This is the rear half of a two-module mains meter's case, 200,000 a year. It hangs on a 35 x 7.5 mm DIN rail with 1 mm lips. From the middle of the back (x right, y up, z forward), the cover meets it at z = 30 on a 36 x 79 mm outline. Copper bars 2 mm thick, with 8 mm tongues, lie at x = ±10.5 with their backs at z = 22. Around the tongues, steel cages 10.8 x 9.6 mm slide along z at y = ±30.6, drawn by screws at y = ±31.6; the cages' backs stop at z = 12.8, and an apron at y = ±34.2 reaches z = 7. Cable of 16 mm² enters from both ends, just behind the tongues. A 31 x 47 mm board sits at z = 11.6, screwed at (-2.2, 20.5) and (-1, -20.5). Case screws of 2.2 mm come from behind at (0, ±34), into posts of the cover that end at z = 34. A sprung latch, 18 mm wide with 1.8 mm flanges, slides 3 mm below the rail. The case must insulate against 4 kV, and against impulses of 6 kV, at up to 55 °C.

Flame-retardant polycarbonate insulates and takes the warmth of the terminals, and moulding forms all these seats in one piece. Outer walls are 1.8 mm, inner ones 1.2 mm, with 0.5° of draft. Side cores form the wire entries, the rail hooks and the latch's guides.

The rail seat is 35.4 mm, with two hooks that reach 2 mm behind the upper lip and leave it a 1.2 mm slot. The latch runs in a T-slot with 0.2 mm of play, and its nose stops on the guides after 3 mm. A small post between y = -37.5 and -39 takes the spring. It stands just below the lower case screw's hole, which spans y = -30.7 to -37.3: with a spring 13 mm long in place the post would fall inside the hole, and the spring would have nothing to push against. The spring's designer is therefore asked for one that is 18 mm long in place, and 15 mm with the latch open.

Each cage has its own pocket with 0.3 mm of play and a rib as its stop, so walls stand between the poles. Entries are 7.8 x 8 mm, flared to guide the strands. The bars drop into slots from the front. Towers sink the case screws' heads 29 mm from the back. At the seam a lip 0.8 mm thick and 4.5 mm high overlaps the cover and lengthens the surface path.

CAD program (FreeCAD, mm):

```python
"""Base."""

import math

import FreeCAD as App
import Part
from FreeCAD import Vector

WIDTH, HEIGHT = 36, 79
SEAM = 30
EDGE_R = 0.9
WALL, RIB, CORNER_R, ROOM_R, ROOT_R, DRAFT = 1.8, 1.2, 0.5, 0.7, 0.4, 0.5
LIP_T = 0.8
LIP_H = 4.5
LIP_PLAY = 0.15
PLAY, LEAD_IN = 0.2, 0.5
RAIL_SEAT, RAIL_FLOOR, RECESS_LOW = 35.4, 5, -20
RAIL_SLOT, HOOK_REACH, HOOK_T, HOOK_W, HOOK_X = 1.2, 2, 2.2, 5, 13
POLE_X, SCREW_Y = 10.5, 31.6
PLATE_W, PLATE_T, PLATE_BACK, PLATE_FRONT = 11, 1.1, 22.8, 31.5
CAGE_W = 10.8
CAGE_T = 1.2
CAGE_R = 0.6
CAGE_IN = 5.8
CAGE_OUT = 3.8
APRON_Y = 3.2
CAGE_PLAY = 0.3
STOP_T = 1.5
MOUTH_W, MOUTH_H, MOUTH_R, MOUTH_Z, FLARE = 7.8, 8, 1.5, 14, 0.6
POCKET_W, POCKET_L = CAGE_W + 2 * CAGE_PLAY, CAGE_IN + CAGE_OUT + 2 * CAGE_PLAY
POCKET_R = 0.3  # clears the cage's square corners
POCKET_Y = SCREW_Y + (CAGE_OUT - CAGE_IN) / 2
THROAT_W, THROAT_L = MOUTH_W + 2 * PLAY, HEIGHT - 2 * (WALL + SCREW_Y + CAGE_OUT)
ROOM_W, ROOM_H = WIDTH - 2 * WALL, 2 * (POCKET_Y - RIB) - POCKET_L
BAY_W = 2 * (POLE_X - RIB) - POCKET_W
TERMINALS = [(x, y) for y in (SCREW_Y, -SCREW_Y) for x in (-POLE_X, POLE_X)]
OUTWARD = [App.Placement(Vector(x, y, 0), App.Rotation(Vector(0, 0, 1), 0 if y > 0 else 180))
           for x, y in TERMINALS]  # each with its y toward the wire entry
TONGUE_W = 8
BAR_Z = MOUTH_Z + MOUTH_H
STROKE = 3
SLIDER_W = 18
SLIDER_T = 1.8
NOSE_L = 4.3
NOSE_REACH = 2.5
GUIDE_GAP = 10.4
GUIDE_L = 16
SPRING_L = 18  # in place; puts the post below the lower case screw's hole
POST_W, POST_T, POST_H = 3.4, 1.5, 3.2
NOSE_TIP = NOSE_REACH - RAIL_SEAT / 2
SPRING_Y = NOSE_TIP - NOSE_L
POWER_Z = 11.6
POWER_SCREWS = [(-2.2, 20.5), (-1, -20.5)]
POWER_RESTS = [(x, y) for x in (-15.5, 15.5) for y in (-16, 16)]
REST_L = 3
BOSS_D, PILOT_D, PILOT_DEPTH, CLEAR_D = 4.6, 1.85, 5.5, 2.5
TOWER_Y, TOWER_D, TOWER_TOP, TOWER_SEAT, TOWER_BORE, TOWER_CORE = 34, 6.8, 34, 31.2, 4.7, 6.6
TOWERS = [(0, TOWER_Y), (0, -TOWER_Y)]


def outline(w, h, r, z):
    """A centred rectangle at height z, with rounded corners unless r is 0."""
    x, y = w / 2, h / 2
    if not r:
        return Part.makePolygon([Vector(-x, -y, z), Vector(x, -y, z), Vector(x, y, z), Vector(-x, y, z), Vector(-x, -y, z)])
    k = r * (1 - math.sqrt(0.5))
    return Part.Wire([
        Part.LineSegment(Vector(r - x, -y, z), Vector(x - r, -y, z)).toShape(),
        Part.Arc(Vector(x - r, -y, z), Vector(x - k, k - y, z), Vector(x, r - y, z)).toShape(),
        Part.LineSegment(Vector(x, r - y, z), Vector(x, y - r, z)).toShape(),
        Part.Arc(Vector(x, y - r, z), Vector(x - k, y - k, z), Vector(x - r, y, z)).toShape(),
        Part.LineSegment(Vector(x - r, y, z), Vector(r - x, y, z)).toShape(),
        Part.Arc(Vector(r - x, y, z), Vector(k - x, y - k, z), Vector(-x, y - r, z)).toShape(),
        Part.LineSegment(Vector(-x, y - r, z), Vector(-x, r - y, z)).toShape(),
        Part.Arc(Vector(-x, r - y, z), Vector(k - x, k - y, z), Vector(r - x, -y, z)).toShape(),
    ])


def block(w, h, z_from, z_to, r=CORNER_R):
    """A rounded block that narrows by the draft from z_from to z_to."""
    inset = abs(z_to - z_from) * math.tan(math.radians(DRAFT))
    end = outline(w - 2 * inset, h - 2 * inset, r - inset if r else 0, z_to)
    return Part.makeLoft([outline(w, h, r, z_from), end], True, True)


def room(w, h, z_from, z_to):
    """A drafted hollow with rounded corners and a rounded floor."""
    part = block(w, h, z_from, z_to, ROOM_R)
    return part.makeFillet(ROOT_R, [e for e in part.Edges if abs(e.CenterOfMass.z - z_to) < 0.01])


def peg(d, z_from, z_to):
    """A round peg that narrows by the draft from z_from to z_to."""
    length = abs(z_to - z_from)
    end_r = d / 2 - length * math.tan(math.radians(DRAFT))
    return Part.makeCone(d / 2, end_r, length, Vector(0, 0, z_from), Vector(0, 0, z_to - z_from))


def pocket(z_from, z_to):
    """The room in which a cage slides, and the throat between it and the wire entry."""
    part = block(POCKET_W, POCKET_L, z_from, z_to, 0)
    part = part.makeFillet(POCKET_R, [e for e in part.Edges if abs(e.CenterOfMass.z - z_from) > 0.01])
    part = part.translated(Vector(0, POCKET_Y - SCREW_Y, 0))
    return part.fuse(room(THROAT_W, THROAT_L, z_from, z_to).translated(Vector(0, CAGE_OUT, 0)))


def mouth():
    """A flared wire entry, placed from its screw's axis."""
    flare = Part.makeLoft([outline(MOUTH_W + 2 * FLARE, MOUTH_H + 2 * FLARE, MOUTH_R + FLARE, 0),
                           outline(MOUTH_W, MOUTH_H, MOUTH_R, FLARE)], True, True)
    part = flare.fuse(block(MOUTH_W, MOUTH_H, FLARE, WALL + PLAY, MOUTH_R))
    part = part.rotated(Vector(0, 0, 0), Vector(1, 0, 0), 90)
    return part.translated(Vector(0, HEIGHT / 2 - SCREW_Y, MOUTH_Z + MOUTH_H / 2))


def outward(shape):
    """Copies of a shape at the terminals."""
    return [shape.transformed(place.toMatrix()) for place in OUTWARD]


def copies(shape, places):
    """Copies of a shape at points in plan."""
    return [shape.translated(Vector(x, y, 0)) for x, y in places]


floor, step = RAIL_FLOOR + WALL, SEAM - LIP_H
recess_h, recess_y = RAIL_SEAT / 2 - RECESS_LOW, (RAIL_SEAT / 2 + RECESS_LOW) / 2
channel_w, lip_t = SLIDER_W + 2 * PLAY, RAIL_FLOOR - SLIDER_T - 2 * PLAY

rooms = room(ROOM_W, ROOM_H, step, WALL)
rooms = rooms.fuse(room(BAY_W, 2 * (TOWER_Y - RIB) - TOWER_CORE, step, WALL))
rooms = rooms.multiFuse(outward(pocket(step, WALL)))
rooms = rooms.cut(outward(block(STOP_T, POCKET_L + THROAT_L - RIB, 0, MOUTH_Z - CAGE_T, 0)))  # stop for the open cage
slit = block(2 * STOP_T, CAGE_T + CAGE_R + 2 * CAGE_PLAY, MOUTH_Z, floor, 0)  # slit for its apron
rooms = rooms.multiFuse(outward(slit.translated(Vector(0, APRON_Y - CAGE_T / 2 - CAGE_PLAY / 2, 0))))
# the floor steps over the rail and the latch
rooms = rooms.cut(block(2 * WIDTH, recess_h + 2 * WALL, 0, floor).translated(Vector(0, recess_y, 0)))
rooms = rooms.cut(block(channel_w + 2 * WALL, HEIGHT, 0, floor).translated(Vector(0, -HEIGHT / 2, 0)))
rooms = rooms.cut(copies(peg(BOSS_D + PLAY, 0, POWER_Z), POWER_SCREWS))
rooms = rooms.cut(copies(block(REST_L, RIB, RAIL_FLOOR, POWER_Z, 0), POWER_RESTS))

base = block(WIDTH, HEIGHT, SEAM, 0, 0)
base = base.cut(block(2 * WIDTH, recess_h, 0, RAIL_FLOOR).translated(Vector(0, recess_y, 0)))
roots = [e for e in base.Edges if abs(e.CenterOfMass.z - RAIL_FLOOR) < 0.01 and abs(e.CenterOfMass.x) < 0.01]
base = base.makeFillet(EDGE_R, [e for e in base.Edges
                                if e.CenterOfMass.z < step and not any(e.isSame(root) for root in roots)])
# Plates in front of the supply entries, which lap over the cover
base = base.multiFuse(copies(block(PLATE_W, 2 * PLATE_T, PLATE_FRONT, PLATE_BACK),
                             [(-POLE_X, HEIGHT / 2), (POLE_X, HEIGHT / 2)]))
base = base.cut(Part.makeBox(WIDTH, HEIGHT + 2 * LIP_PLAY, LIP_H, Vector(-WIDTH / 2, -HEIGHT / 2 - LIP_PLAY, SEAM)))
base = base.cut(block(WIDTH - 2 * LIP_T, HEIGHT - 2 * LIP_T, SEAM, step))
base = base.cut(rooms)
for (x, y), bottom in zip(POWER_SCREWS, (WALL + RIB, POWER_Z - PILOT_DEPTH)):  # the upper boss is taller, and cored deeper
    base = base.cut(peg(PILOT_D, POWER_Z, bottom).translated(Vector(x, y, 0)))

# Hooks behind the rail's upper lip, and seats under its lower one
top, face = RAIL_SEAT / 2, RAIL_FLOOR - RAIL_SLOT
hook = [(top + RIB, face), (top - HOOK_REACH + LEAD_IN, face), (top - HOOK_REACH, face - LEAD_IN),
        (top - HOOK_REACH, face - HOOK_T), (top + RIB, face - HOOK_T)]
seat = [(RECESS_LOW - RIB, RIB), (RECESS_LOW, RIB), (-top, lip_t), (-top, RAIL_FLOOR), (RECESS_LOW - RIB, RAIL_FLOOR)]
holders = []
for x in (HOOK_X, -HOOK_X):
    for points in (hook, seat):
        profile = Part.makePolygon([Vector(x - HOOK_W / 2, y, z) for y, z in points + points[:1]])
        holders.append(Part.Face(profile).extrude(Vector(HOOK_W, 0, 0)))
base = base.multiFuse(holders)

# T-slot for the slider, whose nose stops on its lips, and the post for its spring
base = base.cut(block(channel_w, HEIGHT, 0, RAIL_FLOOR).translated(Vector(0, -HEIGHT / 2, 0)))
guide_w, guide_y = (channel_w + RIB - GUIDE_GAP) / 2, SPRING_Y - STROKE - GUIDE_L
base = base.multiFuse([Part.makeBox(guide_w, GUIDE_L, lip_t, Vector(x, guide_y, 0))
                       for x in (-GUIDE_GAP / 2 - guide_w, GUIDE_GAP / 2)])
post = block(POST_W, POST_T, RAIL_FLOOR, RAIL_FLOOR - POST_H, 0)
base = base.fuse(post.translated(Vector(0, SPRING_Y - SPRING_L - POST_T / 2, 0)))

# Wire entries, and slots for the bars
base = base.cut(outward(mouth()))
base = base.cut(copies(block(TONGUE_W + 2 * PLAY, 2 * SCREW_Y, step, BAR_Z, 0), [(-POLE_X, 0), (POLE_X, 0)]))

# Towers that sink the case screws away from the live parts
base = base.multiFuse(copies(peg(TOWER_D, step, TOWER_TOP), TOWERS))
base = base.cut(copies(block(TOWER_CORE, TOWER_CORE, 0, step - WALL, ROOM_R), TOWERS))
base = base.cut(copies(peg(TOWER_BORE, step - WALL, TOWER_SEAT), TOWERS))
base = base.cut(copies(Part.makeCylinder(CLEAR_D / 2, 2 * TOWER_TOP), TOWERS))

result = base.removeSplitter()
Part.show(result)
```
